One member has to hold up the whole back of an office chair, which is pushed rearward with 450 N at 469 mm above a steel plate under the seat. With y measured rearward from the lift column and heights from that plate's top, the plate runs from y 52 to 126 and has 9 mm holes for M8 bolts from below at y 66, 18 mm either side of centre, and at y 104 on the centre; the back offers an upright face at y 236 with M8 threads 15 mm either side of centre at heights 101 and 219. Between the welds beside the plate 64 mm is free, a steel lip crosses 11 mm above it at y 136, and no spanner can get in above; 50,000 a year are needed.

The lip limits the thickness to less than 11 mm and the welds limit the width to 64. A flat bar of S355, 60 x 10 mm, uses that room and needs only sawing, one bend, drilling and tapping before it is powder coated.

The flat leg carries 450 x 0.464 = 209 N m on 1,000 mm³, or 209 MPa. The weakest section is between the lower pair of upright holes, where 42 mm of width is left: 166 N m on 700 mm³ gives 237 MPa against 355. At 8 mm thick it would be 370 MPa and yield.

The three lower holes are tapped M8 in the bar itself, since no nut could be held above it. The upright holes are 9 mm, for clearance. The inside bend radius is 24 mm, which keeps the steel from cracking, and the holes lie well clear of the bend.

The model, in CadQuery:

```python
"""Back bar."""

import cadquery as cq

SEAT_Z = 420
SHEET_T = 3
PLATE_Z = SEAT_Z - SHEET_T
TAIL_H = 34
BRIDGE_Y0 = 52
CLEAR_M8 = 9
BACK_Y = 175
BACK_Z = 702
BAR_ROWS = (-218, -100)
BAR_W, BAR_T, BAR_BEND, BAR_TOP, BAR_SEAT = 60, 10, 24, BAR_ROWS[1] + 16, 61
BAR_HOLES = [(-18, 66), (18, 66), (0, 104)]
BAR_BOLTS = [(x, z) for x in (-15, 15) for z in BAR_ROWS]

BAR_Y, BAR_Z = BACK_Y + BAR_SEAT, PLATE_Z - TAIL_H
BAR_RISE = BACK_Z - BAR_Z

# Flat bar that carries the spine from the seat plate's bridge, with three M8 threads for its bolts
top = BAR_RISE + BAR_TOP
side = [(BRIDGE_Y0, 0), (BAR_Y + BAR_T, 0), (BAR_Y + BAR_T, top), (BAR_Y, top), (BAR_Y, BAR_T), (BRIDGE_Y0, BAR_T)]
part = (
    cq.Workplane("YZ")
    .polyline(side)
    .close()
    .extrude(BAR_W / 2, both=True)
    .edges(cq.selectors.NearestToPointSelector((0, BAR_Y + BAR_T, 0)))
    .fillet(BAR_BEND + BAR_T)
    .edges(cq.selectors.NearestToPointSelector((0, BAR_Y, BAR_T)))
    .fillet(BAR_BEND)
)
holes = cq.Workplane("XY").pushPoints(BAR_HOLES).circle(4).extrude(BAR_T)
bolts = (
    cq.Workplane("XZ", origin=(0, BAR_Y, BAR_RISE))
    .pushPoints(BAR_BOLTS)
    .circle(CLEAR_M8 / 2)
    .extrude(-BAR_T)
)

result = part.cut(holes).cut(bolts)
```
